Needed: the gear wheel that turns the outermost of three nested shafts in a robot's elbow. Positions run forward from the rear face of its teeth.

- Pinion: module 2.5, 18 teeth, 12 wide, axis 90 away, reduction 3:1.
- Peak torque at the wheel 113 N m, up to 1,000 rpm, in oil.
- Shaft: involute spline, module 0.8 with 60 teeth and a pressure angle of 20 degrees, from 28 to 35, then a neck to 44; plain 50 journal from 44 to 64.
- At 64 the wheel meets the inner ring of a 50 x 80 bearing and must not touch the outer one.
- A fixed plate with a 73 hole covers 59.2 to 64.
- A 65 x 50 x 12 bearing for the next wheel sits inside this one, from 0 to 12. That wheel's 50 mm hub reaches in to 23.
- The next wheel's teeth end at −3.
- 50 a year.

A 3:1 ratio on the 18-tooth pinion gives 54 teeth, a pitch circle of 135. At peak the teeth carry 113 / 0.0675 = 1.7 kN over 12 of face, which case-hardened and ground 16MnCr5 bears well. The blank is turned, hobbed and broached.

The bore does three jobs in line. A 65 seat at the back takes the inner bearing, and a 61 relief clears the hub that reaches in. Then a spline 15 long passes the torque to the shaft's 7 mm of teeth, and a shrink fit on the journal, 20 long, keeps the wheel true. The wheel's spline ends at 43, with the journal's bore starting there, 1 short of the journal itself. A spline that ran on to 44 would stop against the end of the journal, and a small error in length could keep the wheel off the bearing at 64. With general tolerances of 0.2 on the wheel and 0.3 on the shaft's journal, and 0.12 on the bearing's width, the error can reach 0.62, so a gap of 0.5 could still close.

Outside, the hub is 78 across, then 68 where it passes the plate's 73 hole with 2.5 to spare. The last 2 mm are 58, so that only the bearing's inner ring is touched.

The part in CadQuery (millimetres):

```python
"""J4 wheel."""

import math
import cadquery as cq

LEAD = 0.5  # lead-in chamfer
PLAY = 0.04  # comes off a spigot or a running shaft
TIGHT = 0.02  # interference of a bearing's ring or a pressed pin


def shrink(d):
    """How far the bore of a shrunk-on gear is under its shaft's nominal size; the gear slides on at 170 C."""
    return min(0.04, round(0.0012 * d, 2))


BACKLASH = 0.2
J4_JOURNAL = 50
SPLINE_MODULE, SPLINE_TEETH = 0.8, 60
SPLINE_TIP = round(SPLINE_MODULE * (SPLINE_TEETH + 2), 1)
SPLINE_BORE = round(SPLINE_MODULE * (SPLINE_TEETH - 2), 1)
SPLINE_ROOT = round(SPLINE_MODULE * (SPLINE_TEETH - 2.5), 1)


def flank(module, teeth, r, tooth, side, backlash):
    """A point on the involute of a gear or spline that has a tooth on +x."""
    pitch = module * teeth / 2

    def roll(radius):
        angle = math.acos(min(pitch * math.cos(math.radians(20)) / radius, 1))
        return math.tan(angle) - angle

    angle = 2 * math.pi * tooth / teeth + side * ((math.pi * module - backlash) / (4 * pitch) + roll(pitch) - roll(r))
    return r * math.cos(angle), r * math.sin(angle)


def toothed(module, teeth, backlash=0):
    """The section of a hobbed gear."""
    pitch = module * teeth / 2
    root, tip = pitch - 1.25 * module, pitch + module
    middle = (root + tip) / 2

    def at(r, tooth, side):
        return flank(module, teeth, r, tooth, side, backlash)

    section = cq.Workplane("XY").moveTo(*at(root, 0, -1))
    for k in range(teeth):
        section = (
            section.threePointArc(at(middle, k, -1), at(tip, k, -1))
            .lineTo(*at(tip, k, 1))
            .threePointArc(at(middle, k, 1), at(root, k, 1))
        )
        if k < teeth - 1:
            section = section.lineTo(*at(root, k + 1, -1))
    return section.close()


def spline_way():
    """The corners of the broach for a hub that slides on a spline."""
    radii = SPLINE_ROOT / 2, SPLINE_MODULE * (SPLINE_TEETH / 2 - 0.2), SPLINE_TIP / 2 + 0.1
    return [
        flank(SPLINE_MODULE, SPLINE_TEETH, r, k, side, -3 * PLAY)
        for k in range(SPLINE_TEETH)
        for side in (-1, 1)
        for r in radii[::-side]
    ]


GEARBOX_X = (150, 272)
GEAR_X, FACE_W, STACK_X = 198, 12, GEARBOX_X[1] - 10
J4_HUB, J4_TAIL, J4_GRIP = STACK_X - GEAR_X, 16, 20
J4_SHORT = 1  # the wheel's spline ends this far short of the shaft's journal, so that only the bearing stops the wheel

# teeth and hub
part = toothed(2.5, 54, BACKLASH).extrude(FACE_W)
for d, z0, z1 in [(78, FACE_W, J4_HUB - 7), (68, J4_HUB - 7, J4_HUB - 2), (58, J4_HUB - 2, J4_HUB)]:
    step = cq.Workplane("XY", origin=(0, 0, z0)).circle(d / 2).extrude(z1 - z0)
    part = part.union(step.faces(">Z").edges().chamfer(LEAD))

# turned bore, with a lead-in on each open corner
z0, z1 = J4_HUB - J4_GRIP - J4_TAIL, J4_HUB - J4_GRIP - J4_SHORT
seat, relief = (65 - TIGHT) / 2, 61 / 2
minor, grip = SPLINE_BORE / 2, (J4_JOURNAL - shrink(J4_JOURNAL)) / 2
bore = (
    cq.Workplane("XZ")
    .polyline([
        (0, 0),
        (seat + LEAD, 0), (seat, LEAD), (seat, 12),
        (relief + LEAD, 12), (relief, 12 + LEAD), (relief, z0),
        (minor + LEAD, z0), (minor, z0 + LEAD), (minor, z1 - LEAD), (minor + LEAD, z1),
        (grip, z1), (grip, J4_HUB - LEAD), (grip + LEAD, J4_HUB),
        (0, J4_HUB),
    ])
    .close()
    .revolve(360, (0, 0, 0), (0, 1, 0))
)

# broached spline
broach = cq.Workplane("XY", origin=(0, 0, z0)).polyline(spline_way()).close().extrude(z1 - z0)

result = part.cut(bore).cut(broach)
```
